A robot arm stands on a low steel pedestal, and this piece closes the top of the pedestal's column and seats the arm. Positions are from the column's axis, square to its sides.
- Below is a square mild-steel tube, 250 mm outside with an 8 mm wall and its corners rounded to 16 mm, joined to this piece for good.
- Above is the arm's foot: 343 mm square, hollow inside a 300 mm circle.
- Four M16 screws at (±149, ±149) reach 17 mm below the foot.
- Two 12 mm pins at (75, ±158) reach 14 mm below it.
- The foot must bear flat and the pins must keep their position after the joining.
- The arm tilts the seat with up to 3,240 N m and twists it with 2,450 N m.
- 3,000 a year, indoors on washed floors.

Welding to the tube will pull any plate out of flat, so I plan the finished face for afterwards. The blank is 20 mm S235, laser cut to 352 mm square, and 1 mm is milled off wherever the foot bears. The pin holes are reamed in the same state.

Tilting toward a corner loads one screw with up to 3,240 / 0.421 = 7.7 kN. It pulls on the overhanging corner at 41 mm beyond the tube along the diagonal. Over an 81 mm wide strip, 19 mm thick, that is 7,700 × 41 / 4,870 = 65 MPa, well inside S235. The M16 threads go right through and give the screws their full 17 mm.

The plate stands 51 mm beyond the tube all round, which leaves room for the weld. A 220 mm hole in the middle takes out 6 kg. Four 6.6 mm holes inside the tube's outline hold the piece on the mill.

The part in CadQuery (millimetres):

```python
"""Top plate."""

from math import radians, tan
import cadquery as cq

FIXTURE_HOLE = 6.6  # for the screws that hold the piece on the mill

FOOT_BOLTS = [(-149, -149), (-149, 149), (149, -149), (149, 149)]
SIDE, THICKNESS = 352, 20
TOP_FACE, FOOT_DOWELS = THICKNESS - 1, [(75, -158), (75, 158)]

piece = (
    cq.Workplane("XY")
    .box(SIDE, SIDE, THICKNESS, centered=(True, True, False))
    .edges("|Z")
    .fillet(20)
    .faces(">Z")
    .workplane(origin=(0, 0, THICKNESS))
    .hole(220)
    .polarArray(122, 45, 360, 4)
    .hole(FIXTURE_HOLE)
    .pushPoints(FOOT_BOLTS)
    .hole(16)
)

# all that the foot stands on is faced after welding
top_seat = (
    cq.Workplane("XY", origin=(0, 0, TOP_FACE))
    .rect(SIDE + 4, SIDE + 4)
    .rect(200, 200)
    .extrude(THICKNESS - TOP_FACE)
)
piece = piece.cut(top_seat)

# Blind ones end in the drill's point.
d, drill, depth = 12, 11.8, 14
tip = drill / 2 * tan(radians(20))
dowel_hole = (
    cq.Workplane("XZ")
    .polyline([
        (0, 0),
        (d / 2, 0),
        (d / 2, -depth),
        (drill / 2, -depth),
        (drill / 2, -depth - 1),
        (0, -depth - 1 - tip),
    ])
    .close()
    .revolve(360, (0, 0, 0), (0, 1, 0))
)
for x, y in FOOT_DOWELS:
    piece = piece.cut(dowel_hole.translate((x, y, TOP_FACE)))

result = piece
```
